A humanoid's leg turns about its own length on a drive module in the upper thigh. This part is the rear half of the module's holder.

Datum: the turning axis, with z up from the module's output face.

- Module: 72 mm diameter from z = 1.5 to 28.5, then 78 mm.
- Front half: ends 0.2 mm in front of the plane through the axis. It has M4 threads at z = 8 and 19, 40 mm to each side of the axis.
- Hold the module against its own peak of 88 N m.
- Carry a hardened 4 × 16 mm dowel, straight behind the axis on a 39 mm radius, pointing down to z = -3.5. It enters a groove in the turning thigh and stops it, at the full 88 N m.
- The thigh's top face turns at z = 0.
- Visible, indoors, exposed to knocks.
- 8,000 a year.

The part must squeeze a round body and anchor a stop. Four M4 screws at 5 kN give 0.15 × 2 × 20 kN × 36 mm = 216 N m of friction against 88.

A curved half shell with thick and thin places suits investment casting. A356 takes the load, and the seat is bored to 72 mm afterwards. The part ends 0.2 mm short of the split, so the screws load the module and not the seam. Above z = 28.5 the bore opens to 79 mm and clears the wider body.

The stop decides the wall. On its 39 mm radius the dowel takes 88 / 0.039 = 2.3 kN, so the back is 7 mm thick there. The hole is 11.7 mm deep for 4.3 mm standing out, and reamed 0.02 mm under size so that the dowel sits tight. The lower edge stays 0.8 mm above the thigh. The screw heads sit in notches open to the side, which leaves 11.8 mm of metal under them.

CAD program (build123d, mm):

```python
"""Upper thigh clamp. X points forward and Z up; the turning axis stands at x = 25, y = 0, and the module's output face lies at z = -124."""

import math
from collections import namedtuple
from dataclasses import dataclass, replace
from functools import cache
from build123d import *

X = Vector(1, 0, 0)
Z = Vector(0, 0, 1)
ORIGIN = Vector(0, 0, 0)
HIP_YAW = Vector(25, 0, -124)
SEAM = 0.2  # each half of a clamp stops this short of the split
CABLE_BEND = 3.3  # least radius, in diameters
STOCK = 0.4
Thread = namedtuple("Thread", "pitch clear head high key")
THREADS = {2: Thread(0.4, 2.4, 3.8, 2, 1.5), 2.5: Thread(0.45, 2.9, 4.5, 2.5, 2), 3: Thread(0.5, 3.4, 5.5, 3, 2.5), 4: Thread(0.7, 4.5, 7, 4, 3),
           5: Thread(0.8, 5.5, 8.5, 5, 4), 6: Thread(1, 6.6, 10, 6, 5), 8: Thread(1.25, 9, 13, 8, 6), 2.9: Thread(1.3, 3.4, 5.5, 2.4, 2)}
Screws = namedtuple("Screws", "d length spots way grip")
Bore = namedtuple("Bore", "kind at way d depth along turn", defaults=[ORIGIN, 0])


def polar(radius, angle):
    return radius * math.cos(math.radians(angle)), radius * math.sin(math.radians(angle))


def oblong(u0, u1, v0, v1, radius=0):
    return [(u0, v0, radius), (u1, v0, radius), (u1, v1, radius), (u0, v1, radius)]


ROLLER_Z = 5
GEAR_PLATE = 1.5
END_WINDING = 2.5
SHIELD_RIM = 3.5
CAP_HEIGHT, CAP_WALL = 7, 1.2
DOWEL_PLAY = 0.02
Clock = namedtuple("Clock", "angle z dimple", defaults=[False])
SQUARE_PIN, HIP_ROLL_PIN, KNEE_PIN = Clock(0, 21), Clock(58, 21), Clock(42, 21)
Stop = namedtuple("Stop", "dowel radius out")
HIP_STOP = Stop((4, 16), 39, 4.3)


@dataclass(frozen=True)
class Module:
    """One size of joint module."""
    name: str
    od: float
    nose: float  # diameter over the gears
    roller: tuple  # crossed roller bearing: bore, outside, width
    gears: float  # length of the two planetary stages
    sun: float
    stator: tuple  # outside, bore, stack
    rotor_bore: float
    ball: tuple  # rotor bearing: bore, outside, width
    tube: tuple  # cable tube: bore, outside
    bolts: tuple  # output screws: count, thread, length, circle
    dowels: tuple  # diameter, length, angle from +X to each side
    tube_bush: float  # outside
    encoder: float  # the rotor's nonius pole disc
    magnet: float  # the output's two-pole ring
    pin: tuple  # the seat's pin: diameter, length, how far it enters the housing
    clocks: tuple
    press: float  # interference of ring gear and end shield
    cable: float
    wave: tuple  # wave washer: strip, free height, newtons as fitted
    hub: tuple = ()  # length of a clamping hub, its bore, and the two ribs that grip it
    stops: tuple = ()
    heavy: tuple = ()  # a larger crossed roller bearing, in a wider and longer nose

    plain = property(lambda m: replace(m, heavy=()))
    bearing = property(lambda m: m.heavy or m.roller)
    longer = property(lambda m: m.bearing[2] - m.roller[2])
    flange = property(lambda m: m.roller[0] + 4)
    thread = property(lambda m: m.bearing[1] + (1 if m.heavy else 2))
    retainer_bore = property(lambda m: m.thread - 6)
    roller_track = property(lambda m: (m.bearing[0] + m.bearing[1]) / 2)
    ball_track = property(lambda m: (2 * m.ball[0] + m.ball[1]) / 3)
    ball_shoulder = property(lambda m: m.ball[1] - min(3, 0.15 * m.ball[1]))
    gear_od = property(lambda m: m.roller[1] - 3)
    coil_circle = property(lambda m: (m.stator[0] + m.stator[1]) / 2 - 1.5)
    shank = property(lambda m: m.ball[0] - 2)
    shield = property(lambda m: m.stator[0] + 1)
    well = property(lambda m: m.ball[1] + 4)
    recess = property(lambda m: max(m.od - 15, m.encoder + 0.8))
    rim_circle = property(lambda m: m.od - 10)
    board = property(lambda m: m.od - 4)
    board_hole = property(lambda m: m.tube[1] + 2)
    carrier_z = property(lambda m: ROLLER_Z + 3 + m.longer)
    gear_z = property(lambda m: ROLLER_Z + m.bearing[2])
    plate_z = property(lambda m: m.gear_z + m.gears)
    step_z = property(lambda m: m.plate_z - 0.5)
    front_ball_z = property(lambda m: m.plate_z + GEAR_PLATE)
    stack_z = property(lambda m: m.front_ball_z + 0.5 + END_WINDING)
    shield_z = property(lambda m: m.stack_z + m.stator[2] + END_WINDING + 0.5)
    rear_ball_z = property(lambda m: m.shield_z - 3 - m.ball[2])
    drum = property(lambda m: min(m.rear_ball_z - m.front_ball_z - m.ball[2] - 2, 6))
    drum_end = property(lambda m: (m.front_ball_z + m.ball[2] + m.rear_ball_z + m.drum) / 2)
    shaft_end = property(lambda m: m.shield_z - 0.5)
    board_z = property(lambda m: m.shield_z + SHIELD_RIM)
    tube_end = property(lambda m: m.board_z - 0.4)
    length = property(lambda m: m.board_z + CAP_HEIGHT)
    lead_z = property(lambda m: m.length - CAP_WALL - m.cable / 2 - 0.1)
    bend = property(lambda m: CABLE_BEND * m.cable)


LARGE = Module("Large", 78, 72, (50, 66, 8), 16, 16, (75, 50, 20), 42, (15, 24, 5), (9, 10), (8, 4, 20, 39), (5, 20, 90), 12, 44, 16, (4, 8, 2.8),
               (SQUARE_PIN, HIP_ROLL_PIN, KNEE_PIN), 0.095, 3, (0.4, 0.9, 19), (22, 47, 5))
UPPER_THIGH_PLATE = (43, 47)
UPPER_THIGH_END = HIP_YAW.Z + 0.8
UPPER_THIGH_CUP = [(UPPER_THIGH_END, -18, 68, -43.5, 43.5, 2.6, 25), (-95, -19, 69, -44.5, 44.5, 2.4, 25), (-60, -20, 70, -45.5, 45.5, 2.2, 25)]
UPPER_THIGH_SIDE = [(-30, UPPER_THIGH_END), (UPPER_THIGH_PLATE[1] + 1, UPPER_THIGH_END), (UPPER_THIGH_PLATE[1] + 1, 60), (UPPER_THIGH_PLATE[0], 60), (UPPER_THIGH_PLATE[0], -30),
                    (34, -48), (25, -80), (12, -94, 20), (-30, -94)]
UPPER_THIGH_SCREWS = Screws(4, 20, [Vector(HIP_YAW.X - 12, side * 40, z) for side in (1, -1) for z in (-116, -105)], X, 12 + SEAM)


def spot(axis, along, u, v):
    """A point from its place along an axis and the two other coordinates, in the order x, y, z."""
    return Vector({"x": (along, u, v), "y": (u, along, v), "z": (u, v, along)}[axis])


def rod(at, way, d, length, taper=0):
    """A cylinder from a point along a direction; with taper, a cone that widens by that angle."""
    plane = Plane(at, z_dir=way)
    if taper:
        return Solid.make_cone(d / 2, d / 2 + length * math.tan(math.radians(taper)), length, plane)
    return Solid.make_cylinder(d / 2, length, plane)


def disc(axis, start, end, d, u=0, v=0):
    return rod(spot(axis, min(start, end), u, v), spot(axis, 1, 0, 0), d, abs(end - start))


def outline(axis, along, corners):
    """A closed wire through corners (u, v) or (u, v, radius)."""
    points, edges, ends = [spot(axis, along, *c[:2]) for c in corners], [], []
    for k, (corner, p) in enumerate(zip(corners, points)):
        if len(corner) < 3 or not corner[2]:
            ends.append((p, None, p))
            continue
        back, on = (points[k - 1] - p).normalized(), (points[(k + 1) % len(points)] - p).normalized()
        half = math.radians(back.get_angle(on)) / 2
        leg = corner[2] / math.tan(half)
        ends.append((p + back * leg, p + (back + on).normalized() * corner[2] * (1 / math.sin(half) - 1), p + on * leg))
    for (first, middle, last), following in zip(ends, ends[1:] + ends[:1]):
        if middle is not None:
            edges.append(Edge.make_three_point_arc(first, middle, last))
        if (following[0] - last).length > 1e-6:
            edges.append(Edge.make_line(last, following[0]))
    return Wire(edges)


def prism(axis, start, end, corners):
    return Solid.extrude(Face(outline(axis, start, corners)), spot(axis, end - start, 0, 0))


def slab(axis, start, end, *sides):
    return prism(axis, start, end, oblong(*sides))


def smooth(points):
    return Wire([Edge.make_bspline(points, list(range(len(points) + 1)), 3, periodic=True)])


def even(rows, count):
    """Rows at even steps, on curves that pass through the given ones and never overshoot them."""
    steps = [math.hypot(b[0] - a[0], max(abs(v - u) for u, v in zip(a[1:5], b[1:5]))) for a, b in zip(rows, rows[1:])]
    rates = [[(v - u) / h for u, v in zip(a, b)] for a, b, h in zip(rows, rows[1:], steps)]
    slopes = [rates[0], *([2 * p * q / (p + q) if p * q > 0 else 0 for p, q in zip(a, b)] for a, b in zip(rates, rates[1:])), rates[-1]]
    out = []
    for i in range(count):
        s, k = i * sum(steps) / (count - 1), 0
        while k < len(steps) - 1 and s > steps[k]:
            s, k = s - steps[k], k + 1
        t, h = s / steps[k], steps[k]
        out.append([(1 + 2 * t) * (1 - t) ** 2 * a + t * (1 - t) ** 2 * h * p + t * t * (3 - 2 * t) * b + t * t * (t - 1) * h * q
                    for a, b, p, q in zip(rows[k], rows[k + 1], slopes[k], slopes[k + 1])])
    return out


def section(axis, along, u0, u1, v0, v1, full, widest):
    """A rounded section, u0 to u1 by v0 to v1, widest at u = widest. full: 2 is an ellipse, 6 nearly square."""
    swell, points = 3 / (2 + math.cos(math.pi / 8) ** (2 / full)), []
    for k in range(2, 18):
        c, s = (math.copysign(abs(round(w, 9)) ** (2 / full), w) * swell for w in polar(1, 22.5 * k))
        points.append(spot(axis, along, widest + c * (u1 - widest if c > 0 else widest - u0), (v0 + v1) / 2 + s * (v1 - v0) / 2))
    return smooth(points)


def limb(axis, rows, wall=0, count=12):
    """A flowing solid through rows (along, u0, u1, v0, v1, full, widest). With wall: the room inside it, open at both ends."""
    rows = even([(*r[:6], r[6] if len(r) > 6 else (r[1] + r[2]) / 2) for r in rows], count)
    if wall:
        near = [(rows[max(k - 1, 0)], rows[min(k + 1, count - 1)]) for k in range(count)]
        rows = [[r[0], *(r[i] + wall * math.hypot(1, (b[i] - a[i]) / (b[0] - a[0])) * (1 if i % 2 else -1) for i in range(1, 5)), *r[5:]] for r, (a, b) in zip(rows, near)]
        past = math.copysign(0.3, rows[-1][0] - rows[0][0])
        rows[0][0] -= past
        rows[-1][0] += past
    return Solid.make_loft([section(axis, *r) for r in rows])


def turned(profile):
    """A body of revolution about Z from (diameter, z) points."""
    with BuildPart() as part:
        with BuildSketch(Plane.XZ):
            add(Face(outline("z", 0, [(d / 2, z) for d, z in profile])))
        revolve(axis=Axis.Z)
    return part.part


def cut(*tools):
    add(list(tools), mode=Mode.SUBTRACT, clean=False)


def keep(tool):
    add(tool, mode=Mode.INTERSECT, clean=False)


def clearance_holes(*sets):
    return [Bore("drill", p, s.way, THREADS[s.d].clear, s.grip + 0.1) for s in sets for p in s.spots]


def from_behind(holes, wall):
    """The same through holes, cut from the wall's other side."""
    return [h._replace(at=h.at + h.way * wall, way=-h.way) for h in holes]


def head_notches(screws):
    """Head pockets along X that are open to the side."""
    r = THREADS[screws.d].head / 2 + 0.5
    return [slab("x", p.X, -60 * screws.way.X, *sorted((p.Y - math.copysign(r, p.Y), 2 * p.Y)), p.Z - r, p.Z + r, r - 0.1) for p in screws.spots]


def bored(axis, start, end, d, u=0, v=0):
    return Bore("bore", spot(axis, start, u, v), spot(axis, math.copysign(1, end - start), 0, 0), d, abs(end - start))


def stop_hole(stop, face, angle=0):
    """Reamed under size, so that every dowel sits tight. face: a plane on the joint's axis, with Z running into the fixed part."""
    d, length = stop.dowel
    return Bore("socket", face.from_local_coords(polar(stop.radius, angle)), face.z_dir, d - DOWEL_PLAY, length - stop.out)


def drilled_depth(hole):
    return hole.depth + 2 * THREADS[hole.d].pitch if hole.kind == "tap" else hole.depth


def hole_tool(hole):
    if hole.kind == "saddle":
        return rod(hole.at - hole.along / 2, hole.along, hole.d, hole.along.length)
    if hole.kind == "gap":
        return Plane(hole.at, x_dir=hole.along, z_dir=hole.way) * slab("z", 0, hole.depth, -hole.along.length / 2, hole.along.length / 2, -hole.d / 2, hole.d / 2)
    if hole.kind == "arc":
        with BuildPart(mode=Mode.PRIVATE) as groove:
            with BuildSketch(Plane(hole.at, x_dir=hole.along, z_dir=hole.way)):
                SlotArc(Edge.make_circle(hole.along.length, start_angle=0, end_angle=hole.turn), hole.d)
            extrude(amount=hole.depth)
        return groove.part
    if hole.kind == "blind":
        return Plane(hole.at, z_dir=hole.way).location * turned([(0, 0), (hole.d, 0), (hole.d, hole.depth), (0, hole.depth + 0.3 * hole.d)])
    if hole.kind == "socket":
        drill, deep = round(hole.d - 0.3, 1), hole.depth + 1.2
        return Plane(hole.at, z_dir=hole.way).location * turned([(0, 0), (hole.d, 0), (hole.d, hole.depth), (drill, hole.depth), (drill, deep), (0, deep + 0.18 * drill)])
    if hole.kind == "chamfer":
        return rod(hole.at + hole.way * (hole.depth + 0.2), -hole.way, hole.d - 0.4, hole.depth + 0.2, 45)
    if hole.kind == "square":
        return Pos(hole.at) * disc("z", 0, hole.way.Z * hole.depth, 1.5 * hole.d).cut(slab("z", -hole.depth, hole.depth, *(-hole.d / 2, hole.d / 2) * 2))
    if hole.kind != "tap":
        return rod(hole.at, hole.way, hole.d, hole.depth)
    core, deep = hole.d - THREADS[hole.d].pitch, drilled_depth(hole)
    return Plane(hole.at, z_dir=hole.way).location * turned([(0, 0), (hole.d, 0), (hole.d, hole.depth), (core, hole.depth), (core, deep), (0, deep + 0.18 * core)])


def yaw_module_room():
    step, top, r = HIP_YAW.Z + LARGE.step_z, HIP_YAW.Z + LARGE.length + 2, LARGE.od / 2 + 0.5
    body = Solid.revolve(Face(outline("y", 0, [(0, step), (r, step), (r, top, 5), (0, top)])), 360, Axis.Z)
    return [disc("z", HIP_YAW.Z - 1, step, LARGE.nose - 2 * STOCK, HIP_YAW.X), Pos(HIP_YAW.X, 0, 0) * body]


def yaw_module_seat():
    return bored("z", HIP_YAW.Z, HIP_YAW.Z + LARGE.step_z + 0.5, LARGE.nose, HIP_YAW.X)


@cache
def upper_thigh_clamp_casting():
    with BuildPart() as clamp:
        add(limb("z", UPPER_THIGH_CUP, count=4))
        keep(prism("y", -60, 60, UPPER_THIGH_SIDE) & slab("x", -40, HIP_YAW.X - SEAM, -60, 60, -130, 0))
        cut(*yaw_module_room())
        cut(*head_notches(UPPER_THIGH_SCREWS))
    return clamp.part


def hip_stop_hole():
    return stop_hole(HIP_STOP, Plane((HIP_YAW.X, 0, UPPER_THIGH_END), x_dir=-X, z_dir=Z))


def upper_thigh_clamp_holes():
    return from_behind(clearance_holes(UPPER_THIGH_SCREWS), UPPER_THIGH_SCREWS.grip - 2 * SEAM) + [yaw_module_seat(), hip_stop_hole()]


blank = upper_thigh_clamp_casting()
holes = upper_thigh_clamp_holes()

with BuildPart() as part:
    add(blank, clean=False)
    cut(*(hole_tool(h) for h in holes))

result = part.part
```
